Cover the rear of a robot's left upper arm, from shoulder ball to elbow. Origin: shoulder centre; x outward, y to the rear, z up.

The front half meets it at y -6. That half's 2.9 mm tapping screws come from the front at (54, z -29) and (90, z -141), and around the upper one it has a slot and around the lower a round socket, both 6.3 mm wide and 1.4 deep.

A metal washer at the shoulder has its face at y 47 and an M3 thread on the axis. Round it are four M3 screw heads on a 26 mm circle, which must stay reachable. At the elbow a servo's rear face lies at y 9, with M3 threads at x 60 ± 12, z -205 ± 6.

A fixed band fills y up to 18 round the shoulder, and a fixed collar of 71 mm diameter runs from it to the torso, falling 22° inward. Past y 18 the collar starts 48.5 mm from the shoulder's axis. The forearm's cheeks turn 110° beside the elbow, from 25.5 mm either side of x 60. Only knocks and its own weight load it. Painted, 60 a year.

The surface joins a ball, a limb and a narrow elbow tongue, and has to carry its fixings inside. At this volume that means sintered PA12, 2.2 mm thick and painted.

At the shoulder a solid pad of 38 mm diameter rests on the washer. One M3 screw in its middle holds the cover over a 2.5 mm floor, and four 6.4 mm holes through the pad leave the arm's own screws reachable. At the elbow, one pad with a 6 mm floor takes four screws into the servo.

The edge stays 1.5 mm clear of the shoulder band. The limb is cut back 1.5 mm from the collar, and the ball, at most 47.5 mm in radius there, clears the collar's end by 1 mm. The tongue is 48 mm wide, and 48.6 mm at its root in the limb, so it clears the turning cheeks by at least 1.2 mm each side.

This half takes the front half's screws. Its two 9.5 mm bosses have 2.2 mm core holes for the threads to cut into, and 6 mm pilots 1.2 high that enter the socket and the slot.

The part in CadQuery (millimetres):

```python
"""Left rear upper arm, drawn where it stands on the upright robot: the origin is on the floor under the robot's middle,
and the shoulder centre lies at (186, 0, 1299). The axes point as in the brief."""

import math
import cadquery as cq

SHOULDER_X, SHOULDER_Z, SHOULDER_RISE = 186, 1299, 22
ARM_X = 246
ELBOW_Y = -12
ELBOW_Z = 1094
CLEAR = {3: 3.4}  # ISO 273 clearance holes
HEAD_D = {3: 5.5}  # ISO 4762
FAR = 400  # reaches through anything


def rod(at, way, d, length):
    return cq.Workplane(obj=cq.Solid.makeCylinder(d / 2, length, cq.Vector(*at), cq.Vector(*way)))


def posts(spots, d, start, length):
    """Rods toward the back from y = start, on spots given as (x, z)."""
    return cq.Workplane("XZ", origin=(0, start, 0)).pushPoints(spots).circle(d / 2).extrude(-length)


WALL = 2.2
GAP = 1.5
# height, middle, half width, front, back, exponent of the superellipse
UPPER_ARM = [(1114, 246, 27, -22, 22, 3.4), (1124, 243, 37, -25.5, 28, 3), (1138, 239, 44, -35.5, 37, 2.6), (1160, 233, 51, -44, 44, 2.4),
             (1202, 225, 53, -49, 49, 2.4), (1247, 212, 51, -52, 52, 2.5), (1272, 202, 48, -51, 51, 2.5), (1296, 191, 40, -47, 47, 2.4)]
SHOULDER_BALL = [(0, 49), (19, 47.5), (31, 43), (41, 35.5), (47, 27.5), (51, 19)]
ELBOW_BARREL = [(0, 32), (12, 31.8), (24, 31)]
ELBOW_CHEEKS = [(0, 35), (26, 34), (40, 30), (50, 22), (55, 12)]


def even(rows, count):
    """Rows at even steps, on curves that pass through the given ones without overshoot."""
    steps = [math.hypot(b[0] - a[0], max(abs(v - u) for u, v in zip(a[1:5], b[1:5]))) for a, b in zip(rows, rows[1:])]
    rates = [[(v - u) / h for u, v in zip(a, b)] for a, b, h in zip(rows, rows[1:], steps)]
    slopes = [rates[0], *([2 * p * q / (p + q) if p * q > 0 else 0 for p, q in zip(a, b)] for a, b in zip(rates, rates[1:])), rates[-1]]
    out = []
    for i in range(count):
        s, k = i * sum(steps) / (count - 1), 0
        while k < len(steps) - 1 and s > steps[k]:
            s, k = s - steps[k], k + 1
        t, h = s / steps[k], steps[k]
        out.append([(1 + 2 * t) * (1 - t) ** 2 * a + t * (1 - t) ** 2 * h * p + t * t * (3 - 2 * t) * b + t * t * (t - 1) * h * q
                    for a, b, p, q in zip(rows[k], rows[k + 1], slopes[k], slopes[k + 1])])
    return out


def squircle(n, count):
    """Points round a unit superellipse; the first lies off both axes, where no parting runs."""
    turns = [2 * math.pi * (k + count // 8) / count for k in range(count)]
    return [(math.cos(t) * r, math.sin(t) * r) for t in turns for r in [(abs(math.cos(t)) ** n + abs(math.sin(t)) ** n) ** (-1 / n)]]


def inset(rings, wall):
    """The rings of the room inside a skin, which runs 1 past each end."""
    last, count = len(rings) - 1, len(rings[0])
    middles = [sum(ring, cq.Vector()) * (1 / count) for ring in rings]
    ways = [[(q - p).normalized() for p, q in zip(a, b)] for a, b in zip(rings, rings[1:])]
    normals = []
    for i, ring in enumerate(rings):
        sides = [[(ring[(k + 1) % count] - ring[k - 1]).cross(way[k]).normalized() for k in range(count)]
                 for way in (ways[max(i - 1, 0)], ways[min(i, last - 1)])]
        normals.append([(a + b).normalized() for a, b in zip(*sides)])
    outward = math.copysign(1, normals[1][0].dot(rings[1][0] - middles[1]))
    inner = [[p - n * (wall * outward) for p, n in zip(ring, row)] for ring, row in zip(rings, normals)]
    for end in (0, -1):
        axis = (rings[end][0] - middles[end]).cross(rings[end][count // 4] - middles[end]).normalized()
        axis = axis * math.copysign(1, axis.dot(middles[end] - middles[-1 - end]))
        level = middles[end].dot(axis) + 1
        inner[end] = [p + way * ((level - p.dot(axis)) / way.dot(axis)) for p, way in zip(inner[end], ways[end])]
    return inner


def limb(rows, wall=0.0, count=20):
    """A limb through its rows; with wall, the room in it."""
    rings = [[cq.Vector(x + w * u, v * back if v > 0 else -v * front, z) for u, v in squircle(n, 24)]
             for z, x, w, front, back, n in even(rows, count)]
    if wall:
        rings = inset(rings, wall)
    wires = [cq.Wire.assembleEdges([cq.Edge.makeSpline(ring, periodic=True, parameters=list(range(len(ring) + 1)))]) for ring in rings]
    return cq.Workplane(obj=cq.Solid.makeLoft(wires))


def barrel(profile, plane, wall=0.0):
    """A crowned drum about the x axis of the plane; with wall, the room in it."""
    points = [cq.Vector(-s, r) for s, r in profile[:0:-1]] + [cq.Vector(s, r) for s, r in profile]
    ways = [(points[min(k + 1, len(points) - 1)] - points[max(k - 1, 0)]).normalized() for k in range(len(points))]
    crown = [(p.x + t.y * wall, p.y - t.x * wall) for p, t in zip(points, ways)]
    drum = (
        cq.Workplane(plane)
        .spline(crown)
        .lineTo(crown[-1][0], 0)
        .lineTo(crown[0][0], 0)
        .close()
        .revolve(360, (0, 0, 0), (1, 0, 0))
    )
    if wall:
        drum = drum.intersect(cq.Workplane(plane).box(2 * (profile[-1][0] - wall), 400, 400))
    return drum


SHOULDER_PLANE = cq.Plane(origin=(SHOULDER_X, 0, SHOULDER_Z), xDir=(0, 1, 0), normal=(1, 0, 0.3))
# a barrel's seam lies underneath, toward the back
ELBOW_PLANE = cq.Plane(origin=(ARM_X, ELBOW_Y, ELBOW_Z), xDir=(1, 0, 0), normal=(0, 1, 0.2))

BOSS_D, TAPPING_PILOT, TAPPING_DEPTH, PILOT_D, PILOT_H = 9.5, 2.2, 9, 6, 1.2
OUTPUT_PCD = 26
ELBOW_SERVO_SIDE = 42
COLLAR_D = 71
ROLL_FACE = 42
LINK_T = 3
LINK_R = 19
YOKE_HALF = 18
WASHER_T = 2
BLOCK_HOLES = (16, 32)
BLOCK_Z = ELBOW_Z + ELBOW_SERVO_SIDE / 2
LINK_WAY = (ARM_X - SHOULDER_X, BLOCK_Z + BLOCK_HOLES[1] - SHOULDER_Z)  # x and z from the shoulder to the link's upper screw
TONGUE = ELBOW_BARREL[-1][0]
ARM_SPLIT = ELBOW_Y / 2
BALL_SEAT = 2.5
ARM_JOINS = [(240, 1270), (276, 1158)]
BALL_Y = ROLL_FACE + LINK_T + WASHER_T
TONGUE_Y = ELBOW_Y + ELBOW_SERVO_SIDE / 2
TONGUE_SCREWS = [(ARM_X + u * 12, ELBOW_Z + v * 6) for u in (-1, 1) for v in (-1, 1)]


def wells(spots, y, seat, m=3):
    """Screw holes in posts that stand on the spots."""
    return posts(spots, CLEAR[m], y - 1, seat + 2).union(posts(spots, HEAD_D[m] + 0.9, y + seat, FAR))


def collar_room(grow):
    rise = math.radians(SHOULDER_RISE)
    out_x, out_z = math.cos(rise), math.sin(rise)
    at = (SHOULDER_X - out_x * (26 - grow), 0, SHOULDER_Z - out_z * (26 - grow))
    return rod(at, (-out_x, 0, -out_z), COLLAR_D + 2 * (GAP + grow), 60)


def arm_body(wall=0.0):
    """The arm with its shoulder ball and elbow barrel; with wall, the room in it."""
    body = limb(UPPER_ARM, wall).cut(collar_room(wall)).union(barrel(SHOULDER_BALL, SHOULDER_PLANE, wall))
    for way in (-1, 1):
        body = body.cut(rod((ARM_X + way * (TONGUE + 0.3 - wall), ELBOW_Y, ELBOW_Z), (way, 0, 0), 2 * (ELBOW_CHEEKS[1][1] + GAP + wall), 60))
    return body.union(barrel(ELBOW_BARREL, ELBOW_PLANE, wall))


# A shell, with the bosses and pads that stay solid inside it
pad = posts([(SHOULDER_X, SHOULDER_Z)], 2 * LINK_R, BALL_Y, 20)
seat = cq.Workplane("XZ", origin=(ARM_X, TONGUE_Y, ELBOW_Z)).rect(34, 22).extrude(-FAR)
room = arm_body(WALL).cut(pad).cut(seat).cut(posts(ARM_JOINS, BOSS_D, -FAR, 2 * FAR))
band = posts([(SHOULDER_X, SHOULDER_Z)], 2 * (SHOULDER_BALL[0][1] + 0.6), -YOKE_HALF - GAP, 2 * (YOKE_HALF + GAP))
elbow_room = rod((ARM_X - 40, ELBOW_Y, ELBOW_Z), (1, 0, 0), 55, 80).cut(seat)
shell = arm_body().cut(room).cut(band).cut(elbow_room)

# The rear half, with its screw holes
front = cq.Workplane("XZ", origin=(ARM_X, ARM_SPLIT, ELBOW_Z)).rect(2 * FAR, 2 * FAR).extrude(FAR)
shoulder_heads = (
    cq.Workplane("XZ", origin=(SHOULDER_X, BALL_Y - WASHER_T, SHOULDER_Z))
    .polarArray(OUTPUT_PCD / 2, math.degrees(math.atan2(LINK_WAY[1], LINK_WAY[0])), 360, 4)
    .circle((HEAD_D[3] + 0.9) / 2)
    .extrude(-FAR)
)
half = (
    shell.cut(front)
    .cut(wells([(SHOULDER_X, SHOULDER_Z)], BALL_Y, BALL_SEAT))
    .cut(wells(TONGUE_SCREWS, TONGUE_Y, 6))
    .cut(shoulder_heads)
)

# In the half that the screws cut into: pilots and core holes
half = half.union(posts(ARM_JOINS, PILOT_D, ARM_SPLIT - PILOT_H, PILOT_H + 1))
half = half.cut(posts(ARM_JOINS, TAPPING_PILOT, ARM_SPLIT - PILOT_H, TAPPING_DEPTH + PILOT_H + 1))

result = cq.Workplane(obj=max(half.solids().vals(), key=lambda s: s.BoundingBox().DiagonalLength))
```
